Your part clamps the sealed header of a vacuum gauge into its aluminium body. Depths are measured down from the body's top face, where a circuit board lies.

The well is 15.5 mm across to a depth of 6, then tapped M15 x 1 down to 12.7. The part bears on a washer at 11.3, 13.6 mm across with a 9 mm bore. Two live 1 mm pins, 1.8 mm either side of the axis, rise through the middle to the board. They are already there when the part is tightened to 4 N m, for 1,300 N of clamping. Two M3 set screws come in from opposite sides at a depth of 2.5. They should land on the part 6 to 6.8 mm from the axis and lock it.

The thread runs dry, on the air side, and is undone when a gauge is repaired. We make 2,000 gauges a year, with one in each.

Brass C360 runs dry in an aluminium thread without galling and cuts quickly, so the ring is turned and threaded on the bar.

The lower 5.5 mm carries the M15 x 1 thread, with 0.7 mm chamfers at both ends. Above it a neck 13 mm across gives the set screws their landing at a radius of 6.5 mm. The neck also brings the top up to the well's mouth. With a height of 10.8 mm the ring ends 0.5 mm below the board.

The pins rule out a solid key, so a slot 3 mm wide and 1.5 mm deep is milled across the top for a forked driver that straddles them. The 9 mm bore matches the washer and leaves 2.2 mm of air round the pins. If the slot happens to face a set screw, the screw's tip still bears on the neck below it.

The part in FreeCAD (millimetres):

```python
"""Retaining ring. Z runs up from its underside on the washer, 11.3 mm below the body's top face."""

import FreeCAD as App
import Part
from FreeCAD import Vector

RING_D = 15
RING_BORE, RING_H, RING_CHAMFER, RING_NECK_D, RING_NECK_H = 9, 10.8, 0.7, 13, 5.3
SLOT_W, SLOT_DEPTH = 3, 1.5  # for the forked driver of DIN 546 M8 nuts, which straddles the pins

ring = Part.makeCylinder(RING_D / 2, RING_H - RING_NECK_H)
ring = ring.makeChamfer(RING_CHAMFER, [e for e in ring.Edges if isinstance(e.Curve, Part.Circle)])
ring = ring.fuse(Part.makeCylinder(RING_NECK_D / 2, RING_H)).removeSplitter()
ring = ring.cut(Part.makeCylinder(RING_BORE / 2, RING_H))
slot = Part.makeBox(RING_D, SLOT_W, SLOT_DEPTH, Vector(-RING_D / 2, -SLOT_W / 2, RING_H - SLOT_DEPTH))
ring = ring.cut(slot)

result = ring
Part.show(result)
```
